We need the upright channel that guides a stack of microplates in a storage tower. Origin: middle of the stack, on top of the shoe that carries the channel; x points to the door. Plates measure 85.48 mm in x and 127.76 mm in y (±0.25), are 14.35 mm high and want 0.5 mm free each side. The lowest rests at z = -24; at least 35 must fit. Plates also rise from the shoe, up to 1.5 mm off line. The shut door's inner face is at x = 43.45, from z = 0.5 to 478.5, its 5.7 mm hinge curl at (46.3, 68.5). M3 screws rise through the shoe at x = -28 and 24, y = ±68.3. The upper hinge block, inside the +y wall, takes two at x = 35, z = 484 and 494. Neighbouring magazines begin at x = -50 and y = 73. Hands pull with 114 N. Ethanol wipes. 600 a year; one die is affordable.

Six hundred channels of one constant section are worth a die, so this is a 6063-T6 extrusion, sawn to 535 mm and anodised against ethanol. The door ends lower, at z = 478.5, and holds 35 plates: (478.5 + 24) / 14.35 = 35.02, just enough. The channel has room for more above them, but nothing there keeps a plate from sliding out at the front, so 35 is also the most to load.

The section is a U with 3 mm walls, open to the door. Six ribs guide the plates. Those on the sides stand 129.2 mm apart in y, and the back pair leaves 86.9 mm to the door, so even the largest plate has about 0.6 mm each side as drawn. Straight from the die the sides would not keep to that: a U this wide varies by about ±0.8 mm, which can leave the largest plate only 0.2 mm. Between back ribs and door only 86.9 - 85.73 - 1 = 0.17 mm may be lost, and the die does not surely hold that either. So the die must make all six ribs 0.5 mm lower. The side ribs then stand 130.2 ±0.8 mm apart and leave the largest plate at least (129.4 - 128.01) / 2 = 0.7 mm each side; in x it has (87.4 - 85.73) / 2 = 0.8 mm as drawn. The slopes at the foot stay where they are, so that the threads keep their wall. The four side ribs also take the M3 threads from the shoe, for which a 3 mm wall is too thin. Pulled straight up, each thread carries 114 / 4 = 29 N. A pull toward the door at the top, with the shoe held, levers the channel over its front edge, and the two back screws carry 114 × 535 / (2 × 70.8) = 431 N each. An M3 screw that reaches 7 mm into its thread bears over 1000 N, so they hold.

At the foot every rib slopes back 1.5 mm over 4 mm, so a rising plate slides in instead of catching. The hinge-side wall ends at x = 42.8, 0.65 mm short of the door's curl. Its two screw holes are countersunk, because the next magazine is 1 mm away.

The part in build123d (millimetres):

```python
"""Magazine body."""

from build123d import *

PITCH = {3: 0.5, 4: 0.7, 5: 0.8, 6: 1, 8: 1, 10: 1.5}  # M8 is a fine thread
CLEAR = {3: 3.4, 4: 4.5, 5: 5.5, 6: 6.6, 8: 9}
SINK = 2.24  # a countersunk head, in screw diameters
GUIDE = (86.9, 129.2)  # for the SBS plate, between a magazine's ribs and door
MAG_BACK = -49
MAG_SIDE = 72
MAG_FRONT = 47
MAG_WALL = 3
MAG_H = 535
RIB_W, RIB_X, BACK_RIB_Y, RIB_LEAD = 6, (-28, 24), 55, (1.5, 4)
RIB_Y = (GUIDE[1] / 2 + MAG_SIDE) / 2
SHOE_SCREWS = [(x, y) for x in RIB_X for y in (-RIB_Y, RIB_Y)]
DOOR_H = 478
WASHER_T = 0.5
KNUCKLE_H, KNUCKLE_X, KNUCKLE_STEP, KNUCKLE_PITCH = 20, 35, 43, 10
Z_KNUCKLE = WASHER_T + DOOR_H + 0.5  # above the shoe
UP, DOWN = Rot(0, 0, 0), Rot(180, 0, 0)
NORTH = Rot(-90, 0, 0)


def seats(points, z, way=UP):
    """Places on a level face; way is the side that the screws come from."""
    return [Pos(x, y, z) * way for x, y in points]


def tap(m, places, depth):
    """Blind thread; the core hole goes three pitches deeper."""
    with Locations(*places):
        CounterBoreHole((m - PITCH[m]) / 2, m / 2, depth, depth + 3 * PITCH[m])


def countersink(m, places, depth=None):
    with Locations(*places):
        CounterSinkHole(CLEAR[m] / 2, SINK * m / 2, depth, 90)


def magazine_section():
    back, side, hinge_end = MAG_BACK + MAG_WALL, MAG_SIDE - MAG_WALL, KNUCKLE_STEP - 0.2
    with BuildSketch(mode=Mode.PRIVATE) as section:
        Polygon((MAG_FRONT, -MAG_SIDE), (MAG_FRONT, -side), (back, -side), (back, side), (hinge_end, side), (hinge_end, MAG_SIDE),
                (MAG_BACK, MAG_SIDE), (MAG_BACK, -MAG_SIDE), align=None)
        with Locations(*SHOE_SCREWS):
            Rectangle(RIB_W, MAG_SIDE - GUIDE[1] / 2)
        with Locations((MAG_BACK, -BACK_RIB_Y), (MAG_BACK, BACK_RIB_Y)):
            Rectangle(-MAG_BACK - GUIDE[0] / 2, RIB_W, align=(Align.MIN, Align.CENTER))
        fillet(section.vertices(), 0.8)
    return section.sketch


def knuckle_screws(z):
    return [Pos(KNUCKLE_X, MAG_SIDE, z + KNUCKLE_H / 2 + k * KNUCKLE_PITCH / 2) * NORTH for k in (-1, 1)]


with BuildPart() as body:
    extrude(magazine_section(), MAG_H, dir=(0, 0, 1))
    with BuildSketch(Plane.YZ):  # lead-ins on the side ribs, for a rising stack
        y, (out, up) = GUIDE[1] / 2, RIB_LEAD
        Polygon((-y - out, 0), (y + out, 0), (y - out, 2 * up), (out - y, 2 * up), align=None)
    extrude(amount=RIB_W - RIB_X[0], both=True, mode=Mode.SUBTRACT)
    with BuildSketch(Plane.XZ):  # and on the back ribs
        x = -GUIDE[0] / 2
        Polygon((x - out, 0), (x + out, 0), (x + out, 2 * up), align=None)
    extrude(amount=BACK_RIB_Y + RIB_W, both=True, mode=Mode.SUBTRACT)
    tap(3, seats(SHOE_SCREWS, 0, DOWN), 9)
    countersink(3, knuckle_screws(Z_KNUCKLE), 2 * MAG_WALL)

result = body.part
```
